A 16 mm cable bundle passes down through a robot's main axis, where a drive sleeve with a 28 mm bore spins at 3,900 rpm, and this part keeps the two apart. It hangs from the turret, in a 30 mm hole 8 mm deep that opens into a flat face below; the sleeve runs from 6.5 to 127 mm under that face, and its screw heads, outside a 38 mm circle, come within 2.5 mm of it. At the top a rubber bush must hold the bundle. At the free end a plastic mouthpiece snaps on, with barbs that catch 7.7 mm from the end and are 2.3 mm long. Each year 300 are made.

The tube needs a large bore, a thin wall and a true run, because it can't touch the spinning sleeve. An outside of 26 mm leaves 1 mm all round; a bore of 23 mm leaves a 1.5 mm wall and room for a rubber bush round the bundle. It is turned from 6061-T6 tube.

- The collar is 30.06 mm, a press fit of 0.06 mm in its hole.
- A flange 35 mm across and 2 mm thick is pressed against the turret's face. It squares the tube: an error of 0.02 mm across the flange moves the free end by 0.02 × 141/35 = 0.08 mm. It also stays inside the circle of screw heads.
- The tube ends 141 mm below the face, 14 mm past the sleeve, so the mouthpiece fits beyond the spinning end.
- A groove 2.5 mm wide and 0.5 mm deep takes the barbs.

The part in FreeCAD (millimetres):

```python
"""J1 cable tube."""

import FreeCAD as App
import Part
from FreeCAD import Vector

LEAD = 0.5  # lead-in chamfer of seats and spigots
TUBE_PRESS = 0.06
TUBE_GROOVE = (7.5, 10, 0.5)  # for the barbs: from and to, from the tube's end, and depth
TUBE_FLANGE = 2

# Lines a reducer's spinning bore.
od = 26
bore = 23
length = 149
collar_d = 30
collar_l = 8
shoulder = 35  # across the flange under the collar, which squares a long tube


def turned(profile):
    """A section of points (r, z), turned about z."""
    points = [Vector(r, 0, z) for r, z in profile]
    face = Part.Face(Part.makePolygon(points + points[:1]))
    return face.revolve(Vector(0, 0, 0), Vector(0, 0, 1), 360)


def broken(profile):
    """A section whose corners (r, z, c) are chamfered by c."""
    points = []
    for before, here, after in zip(profile[-1:] + profile, profile, profile[1:] + profile[:1]):
        if len(here) == 2:
            points.append(here)
            continue
        p = Vector(here[0], here[1], 0)
        for q in (before, after):
            side = Vector(q[0], q[1], 0) - p
            corner = p + side * (here[2] / side.Length)
            points.append((corner.x, corner.y))
    return points


def tube_section():
    """z = 0 is the end of the collar, which is pressed in."""
    collar = (collar_d + TUBE_PRESS) / 2
    low = -collar_l - TUBE_FLANGE
    flange = [(od / 2, low), (shoulder / 2, low, 0.3), (shoulder / 2, -collar_l, 0.3), (collar, -collar_l)]
    (near, far, deep), r = TUBE_GROOVE, od / 2
    groove = [(x, z - length) for x, z in ((r, near), (r - deep, near), (r - deep, far), (r, far))]
    mouth = (bore / 2, 0, 1.5)
    return broken([(bore / 2, -length, LEAD), (r, -length, 0.3), *groove, *flange, (collar, 0, LEAD), mouth])


result = turned(tube_section())
Part.show(result)
```
